Each rotor of a small quadcopter needs a hub that joins two folding blades to the drive shaft. Datum: shaft axis; z = 0 on the upper bearing's face, with the shaft at its highest.

- Shaft: 1.96 mm across, end at z 5.3. A flat 0.65 mm from the axis runs from z 4 to the end. A 1.3 mm cross hole lies at z 2.5, parallel to the flat.
- The shaft must be able to drop 0.3 mm before the hub meets the bearing.
- Blade eyes, 6.2 mm across, rest on the hub at z 3.2, at x ±6.8. They turn on 2.9 mm pins of a cap whose underside lies at z 7.8.
- Speed 6,200 rpm, torque 5 mN·m; each blade pulls outward with about 9 N.
- It must run in balance, and the owner must be able to take it off with a small screwdriver.
- 400,000 a year.

The hub must come off the shaft, so it is not pressed on. Its blind bore, 1.98 mm, stops on the shaft's end, which sets the 0.3 mm of end play without adjustment. A key in the bore meets the flat, turns the hub into place and helps to carry the torque. A 1.2 mm screw then passes through the shaft's cross hole as a pin, with its head sunk in the hub.

That head puts weight on one side. A half collar under the opposite side balances it.

The plate is 1.7 mm thick and 7.5 mm wide. Shallow seats, 0.3 mm deep, take the cap's pins, so the outward pull is shared by both plates. Holes under the seats let screws draw the cap down. A 4 mm column between the blades holds the cap at its height.

ABS takes the tapping screw and moulds cheaply at 400,000 a year. One slide forms the cross screw's hole.

The model, in FreeCAD:

```python
"""Hub. The upper bearing's face, z = 0 in the brief, lies at z = 14.7 (POD_TOP) here."""

import math
import FreeCAD as App
import Part
from FreeCAD import Vector

WALL = 1
DRAFT = 0.7  # degrees
LEAN = math.tan(math.radians(DRAFT))
TINY_PILOT = 0.95
TINY_HEAD_BORE = 2.4
SMALL_CLEAR = 1.5
SMALL_BOSS = 3.2
POD_TOP = 14.7
THRUST_D = 3.7
SHAFT_TOP = 20
SHAFT_FLAT, FLAT_Z = 0.65, 18.7  # the flat on the shaft's end clocks and drives the hub
FLOAT = 0.3  # the rotor's end play: the gap between hub and upper bearing with the shaft at its highest
PIN_X, PIN_D, PIN_SEAT, PLATE_W = 6.8, 2.9, 0.3, 7.2
HUB_Z = 16.2
HUB_T = 1.7
HUB_GAP = 4.6
COLUMN_D = 4
HUB_BORE = 1.98
LOCK_Z, LOCK_SEAT, LOCK_L, LOCK_BOSS = 17.2, 1.9, 5, 4.2  # the lock screw's head seats in the hub; it passes through the shaft as a cross pin
COUNTER_W, COUNTER_L, COUNTER_Z = 7.2, 10.2, 15.1  # a half collar under the hub balances that head to 0.01 g mm


def slot(spacing, width, z0, z1):
    """A slot along x, its end arcs' centres spacing apart, from z0 up to z1."""
    a, r = spacing / 2, width / 2
    edges = [
        Part.LineSegment(Vector(-a, -r, z0), Vector(a, -r, z0)).toShape(),
        Part.Arc(Vector(a, -r, z0), Vector(a + r, 0, z0), Vector(a, r, z0)).toShape(),
        Part.LineSegment(Vector(a, r, z0), Vector(-a, r, z0)).toShape(),
        Part.Arc(Vector(-a, r, z0), Vector(-a - r, 0, z0), Vector(-a, -r, z0)).toShape(),
    ]
    return Part.Face(Part.Wire(edges)).extrude(Vector(0, 0, z1 - z0))


def boss(at, z0, z1, d):
    """A round boss that is d across at its tip z0 and grows by the draft toward its root z1."""
    return Part.makeCone(d / 2, d / 2 + abs(z1 - z0) * LEAN, abs(z1 - z0), Vector(*at, z0), Vector(0, 0, z1 - z0))


def rod(at, z0, z1, d):
    return Part.makeCylinder(d / 2, abs(z1 - z0), Vector(*at, min(z0, z1)))


def lofted_round(*levels):
    """A round body through levels (z, diameter)."""
    profile = [(0, levels[0][0]), *((d / 2, z) for z, d in levels), (0, levels[-1][0])]
    points = [Vector(x, 0, z) for x, z in profile]
    face = Part.Face(Part.makePolygon(points + points[:1]))
    return face.revolve(Vector(0, 0, 0), Vector(0, 0, 1), 360)


PINS = [(PIN_X, 0), (-PIN_X, 0)]
HUB_TOP, HUB_W = HUB_Z + HUB_T, PLATE_W + 0.3
CAP_Z = HUB_TOP + HUB_GAP


def lock_hole():
    """The seat of the screw's head, and its pilot through both sides of the column, which ends in a cone for the screw's point."""
    levels = [(HUB_W / 2, TINY_HEAD_BORE), (LOCK_SEAT, TINY_HEAD_BORE), (LOCK_SEAT, TINY_PILOT + 0.25), (LOCK_SEAT - 0.1, TINY_PILOT + 0.03),
              (-COLUMN_D / 2 - 0.3, TINY_PILOT - 0.03), (LOCK_SEAT - LOCK_L - 0.2, 0.4)]
    place = App.Placement(Vector(0, 0, LOCK_Z), App.Rotation(Vector(1, 0, 0), 90))
    return lofted_round(*levels).transformed(place.toMatrix())


key = [(SHAFT_FLAT + 0.02, SHAFT_TOP), (SHAFT_FLAT + 0.02, FLAT_Z + 0.5), (HUB_BORE / 2 + 0.1, FLAT_Z + 0.1), (HUB_BORE / 2 + 0.1, SHAFT_TOP)]

piece = slot(2 * PIN_X, HUB_W, HUB_Z, HUB_TOP)

pocket = slot(2 * PIN_X, PLATE_W - 1.3, HUB_TOP - 0.4, HUB_TOP)
pocket = pocket.cut(Part.makeBox(SMALL_BOSS, HUB_W, 0.4, Vector(-SMALL_BOSS / 2, -HUB_W / 2, HUB_TOP - 0.4)))
for at in PINS:
    pocket = pocket.cut(rod(at, HUB_TOP - 0.4, HUB_TOP, PIN_D + 1.8))
piece = piece.cut(pocket)

collar = slot(COUNTER_L - COUNTER_W, COUNTER_W, COUNTER_Z, HUB_Z)
collar = collar.common(Part.makeBox(2 * COUNTER_L, COUNTER_W, HUB_Z - COUNTER_Z, Vector(-COUNTER_L, 0, COUNTER_Z)))
piece = piece.fuse(collar).removeSplitter()
piece = piece.fuse(boss((0, 0), CAP_Z, HUB_Z + 1, COLUMN_D)).removeSplitter()
piece = piece.fuse(rod((0, 0), POD_TOP + FLOAT, HUB_Z, THRUST_D)).removeSplitter()
piece = piece.fuse(Part.makeCylinder(LOCK_BOSS / 2, HUB_W / 2, Vector(0, 0, LOCK_Z), Vector(0, -1, 0))).removeSplitter()

# the blind bore stops on the shaft's end, with a key for its flat
mouth = POD_TOP + FLOAT
piece = piece.cut(lofted_round((mouth, HUB_BORE + 0.3), (mouth + 0.15, HUB_BORE), (SHAFT_TOP, HUB_BORE)))
piece = piece.cut(rod((0, 0), SHAFT_TOP + WALL, CAP_Z, HUB_BORE))
piece = piece.cut(lock_hole())
points = [Vector(x, -HUB_BORE / 2, z) for x, z in key]
piece = piece.fuse(Part.Face(Part.makePolygon(points + points[:1])).extrude(Vector(0, HUB_BORE, 0))).removeSplitter()

for at in PINS:
    piece = piece.cut(rod(at, HUB_TOP - PIN_SEAT, HUB_TOP, PIN_D + 0.1))
    piece = piece.cut(rod(at, HUB_Z, HUB_TOP, SMALL_CLEAR))

result = piece.removeSplitter()
Part.show(result)
```
